Two levers on one shaft in a sprinkler's reversing gear must snap from one side to the other, and this part drives the snap. It links a 1.2 mm hole 9 mm from the shaft in the lower lever to one 17.5 mm out in the upper; the holes are 10.2 mm apart at either end of the movement and 8.5 mm apart as they pass in line. The levers' facing sides are 5 mm apart, and an 8 mm sleeve surrounds the shaft. It should push the holes apart with 1.5 to 3 N throughout, in water and grit, and 100,000 are needed a year.

The holes close by only 1.7 mm, and the push must stay nearly even, so I use a small torsion spring with two long arms. A straight compression spring would need guiding to keep it from buckling.

It is 0.6 mm stainless 301 spring wire, coiled about 2.4 turns at 4.5 mm mean diameter. The coil is some 2.3 mm high and fits the 5 mm gap. Its centre stands 7 mm to one side of the line between the tips.

The rate is about 31 N mm per radian. Drawn as fitted, with 25 degrees of preload, it pushes with about 2 N, and passing centre closes it 13 degrees more, to 2.7 N. The wire is then strained about 0.5%, which hard spring wire recovers from.

Each arm ends in a tail bent along the axis, one down and one up, 3 mm straight. The tails turn in the holes as the levers pass, so the spring floats between them with no other fixing.

The part in FreeCAD (millimetres):

```python
"""Trip spring."""

from math import atan2, cos, degrees, radians, sin, sqrt

import FreeCAD as App
import Part
from FreeCAD import Vector

HOOK_SWING = 8
HOOK_EYE = 17.5
TRIP_SWING = 18
TRIP_EYE = 9
EYE_D = 1.2
TOGGLE_WIRE, TOGGLE_R, TOGGLE_PITCH, TOGGLE_REACH, TOGGLE_BEND, TOGGLE_LEG = 0.6, 2.25, 0.7, 7, 1.2, 3


def polar(r, angle):
    return Vector(r * cos(radians(angle)), r * sin(radians(angle)), 0)


HOOK_POINT, TRIP_POINT = polar(HOOK_EYE, -HOOK_SWING), polar(TRIP_EYE, TRIP_SWING)
TOGGLE_SPAN = (HOOK_POINT - TRIP_POINT).Length + EYE_D - TOGGLE_WIRE  # its tips bear outward in the eyes
TOGGLE_ARM = (TOGGLE_SPAN**2 / 4 + TOGGLE_REACH**2 - TOGGLE_R**2) ** 0.5
TOGGLE_WRAP = 900 - 2 * degrees(atan2(TOGGLE_SPAN / 2, TOGGLE_REACH) - atan2(TOGGLE_R, TOGGLE_ARM))


def level(direction):
    return Vector(direction.x, direction.y, 0).normalize()


def coil_path(r, pitch, wrap, arm, bend, leg):
    """A left-hand coil that rises from (r, 0, 0), with a straight arm at each end whose tip is bent along the axis."""
    coil = Part.makeHelix(pitch, pitch * wrap / 360, r, 0, True).Edges[0]
    up = Vector(0, 0, 1)
    start, end = coil.Vertexes[0].Point, coil.Vertexes[-1].Point

    # lower end, from its tip to the coil
    out = level(coil.tangentAt(coil.FirstParameter)) * -1
    knee = start + out * arm
    turn = knee + (out - up) * bend
    middle = knee - up * bend + (out + up) * (bend / sqrt(2))
    lower = [
        Part.LineSegment(turn - up * leg, turn).toShape(),
        Part.Arc(turn, middle, knee).toShape(),
        Part.LineSegment(knee, start).toShape(),
    ]

    # upper end, from the coil to its tip
    out = level(coil.tangentAt(coil.LastParameter))
    knee = end + out * arm
    turn = knee + (out + up) * bend
    middle = knee + up * bend + (out - up) * (bend / sqrt(2))
    upper = [
        Part.LineSegment(end, knee).toShape(),
        Part.Arc(knee, middle, turn).toShape(),
        Part.LineSegment(turn, turn + up * leg).toShape(),
    ]
    return Part.Wire(lower + [coil] + upper)


def toggle_path():
    return coil_path(TOGGLE_R, TOGGLE_PITCH, TOGGLE_WRAP, TOGGLE_ARM - TOGGLE_BEND, TOGGLE_BEND, TOGGLE_LEG)


path = toggle_path()
d = TOGGLE_WIRE

tip = path.Edges[0]
profile = Part.Wire(Part.Circle(tip.Vertexes[0].Point, tip.tangentAt(tip.FirstParameter), d / 2).toShape())

result = path.makePipeShell([profile], True, False)
Part.show(result)
```
